The toy astronaut sits, so his legs are one bent block between seat and body. Coordinates: x rearward from the rover's main shaft, y from its centre plane, z from the floor.

The cushion is at z 55.2, begins at x −7.3 and has a press peg at x 0.9, 4.4 mm thick and 3 tall. The torso rests at z 61.3 and has a socket for a 7 mm peg on the same axis, 4.2 deep.

The seat's back is at x 6.8 and the console's rear face at x −13.4. The console's cheeks stand at y ±8.

A finger pushes the head forward with 10 N at z 84.8; the legs pass this on to the seat. A child must be able to plug the figure together by hand. White, at up to 60 °C in the sun, 100,000 a year.

The push on the head wants to tip the figure over the cushion's front edge, 8.2 mm ahead of the seat peg. The pull on the peg is then 10 × 29.6/8.2 = 36 N. Whether its grip holds that is to be tested. The feet reach past the cushion to x −12.6, 0.8 mm short of the console.

The 7 mm waist peg is 4 mm tall. It is bored from below to about 4 mm, which keeps the wall even. At its root it sees 10 × 23.5 = 235 N·mm on 30 mm³, or 8 MPa.

The piece is moulded in white ABS in a two-plate mould and cored from below: one pocket in each leg, and between them the hole for the seat peg. A groove along the top, 1.1 mm wide at its floor, parts the two legs to the eye. The feet rise to z 63.2.

The part in FreeCAD (millimetres):

```python
"""Legs."""

import FreeCAD as App
import Part
from FreeCAD import Vector
from math import cos, pi, radians, sin, tan

# sketches in (x, y), (x, z) and (y, z)
PLAN = App.Placement()
LEFT = App.Placement(Vector(), App.Rotation(Vector(1, 0, 0), 90))
END = App.Placement(Vector(), App.Rotation(Vector(1, 1, 1), 120))
SIDES = (1, -1)  # the signs of y: right leg, left leg


def polar(radius, angle, centre=(0, 0)):
    return centre[0] + radius * cos(radians(angle)), centre[1] + radius * sin(radians(angle))


DRAFT = 1.0
LONG_DRAFT = 0.6
PEG = 2.5
PEG_LENGTH = 3.0
CRUSH = 0.04
BIG_CRUSH = 0.06  # for the wider pegs, whose bosses give more
LOBE = 0.12
CUSHION = 55.2
HIP_X, LAP = 0.9, 61.3
HIP_PEG, WAIST_PEG = 4.4, 7.0
LEG_POCKET = [(-11.4, 1.2), (-2.8, 1.2), (-1.2, 3.3), (4.5, 3.3), (4.5, 5.1), (-11.4, 5.1)]


def outline(points, height, inset=0.0):
    """A wire at height through corners (u, v) or (u, v, radius), its sides moved in by inset."""
    if sum(a[0] * b[1] - b[0] * a[1] for a, b in zip(points, points[1:] + points[:1])) < 0:
        points = points[::-1]
    corners = []
    for before, here, after in zip(points[-1:] + points[:-1], points, points[1:] + points[:1]):
        corner = Vector(here[0], here[1], height)
        come = (corner - Vector(before[0], before[1], height)).normalize()
        go = (Vector(after[0], after[1], height) - corner).normalize()
        corner = corner + Vector(-come.y - go.y, come.x + go.x, 0) * (inset / (1 + come.dot(go)))
        if len(here) > 2:
            radius, turn = here[2], come.getAngle(go)
            reach = radius * tan(turn / 2)
            middle = corner + (go - come).normalize() * (radius / cos(turn / 2) - radius)
            corners.append((corner - come * reach, middle, corner + go * reach))
        else:
            corners.append((corner,))
    edges = []
    for corner, following in zip(corners, corners[1:] + corners[:1]):
        if len(corner) == 3:
            edges.append(Part.Arc(*corner).toShape())
        edges.append(Part.makeLine(corner[-1], following[0]))
    return Part.Wire(edges)


def box(u0, u1, v0, v1):
    return [(u0, v0), (u1, v0), (u1, v1), (u0, v1)]


def regular(sides, across_flats, at=(0, 0), phase=0):
    return [polar(across_flats / 2 / cos(pi / sides), phase + 360 * k / sides, at) for k in range(sides)]


def mirrored(points):
    """Half an outline and its image about v = 0."""
    return points + [(p[0], -p[1], *p[2:]) for p in points[::-1]]


def upright(rows):
    """An outline seen from the end, from rows of height and half width."""
    return [(p[1], p[0], *p[2:]) for p in mirrored(rows)]


def slab(points, start, end, draft=0.0, on=PLAN):
    """An outline drawn out from start up to end. It narrows by the draft."""
    if draft:
        lean = (end - start) * tan(radians(draft))
        solid = Part.makeLoft([outline(points, start), outline(points, end, lean)], True, True)
    else:
        solid = Part.Face(outline(points, start)).extrude(Vector(0, 0, end - start))
    return solid.transformed(on.toMatrix())


def post(at, d, start, end, draft, edge=0.0):
    """A round post from start up to end. It narrows by the draft, and its far edge is chamfered by edge."""
    shoulder = end - start - edge
    top = d / 2 - shoulder * tan(radians(draft))
    solid = Part.makeCone(d / 2, top, shoulder, Vector(at[0], at[1], start))
    if edge:
        solid = solid.fuse(Part.makeCone(top, top - edge, edge, Vector(at[0], at[1], start + shoulder)))
    return solid


def crush_bore(at, d):
    """Three narrow lands, which a round peg of size d crushes: the lobes between them give, so a thumb presses it home."""
    tight = d - (BIG_CRUSH if d > PEG else CRUSH)
    return [(*corner, tight / 2 - LOBE) for corner in regular(3, tight, at, 15)]


def peg_hole(at, d, mouth, floor):
    """The tight hole for a peg of size d, with a lead-in at its mouth."""
    return slab(crush_bore(at, d), mouth, floor).fuse(post(at, d + 0.4, mouth, mouth + 0.3, 45))


half = 6.3
legs = slab([(-12.6, CUSHION), (-12.4, 63.2, 1), (-10, 63.2, 1), (-9.2, 60.6), (-3, LAP), (5.4, LAP, 1.2), (5.6, CUSHION)], -half, half, on=LEFT)
legs = legs.common(slab(upright([(CUSHION, half), (59.8, half - 0.1, 3), (63.4, half - 1.9)]), -14, 7, on=END))
legs = legs.cut(slab(box(-14, -3.6, -0.55, 0.55), 59, 64, -2))
for side in SIDES:
    legs = legs.cut(slab([(x, side * y) for x, y in LEG_POCKET], CUSHION, 59.5, 2))
legs = legs.fuse(post((HIP_X, 0), WAIST_PEG, LAP, LAP + 4, LONG_DRAFT, 0.3)).removeSplitter()
legs = legs.cut(peg_hole((HIP_X, 0), HIP_PEG, CUSHION, CUSHION + PEG_LENGTH + 0.2))
legs = legs.cut(post((HIP_X, 0), HIP_PEG - 0.2, CUSHION + PEG_LENGTH, LAP + 2.8, DRAFT))

result = legs
Part.show(result)
```
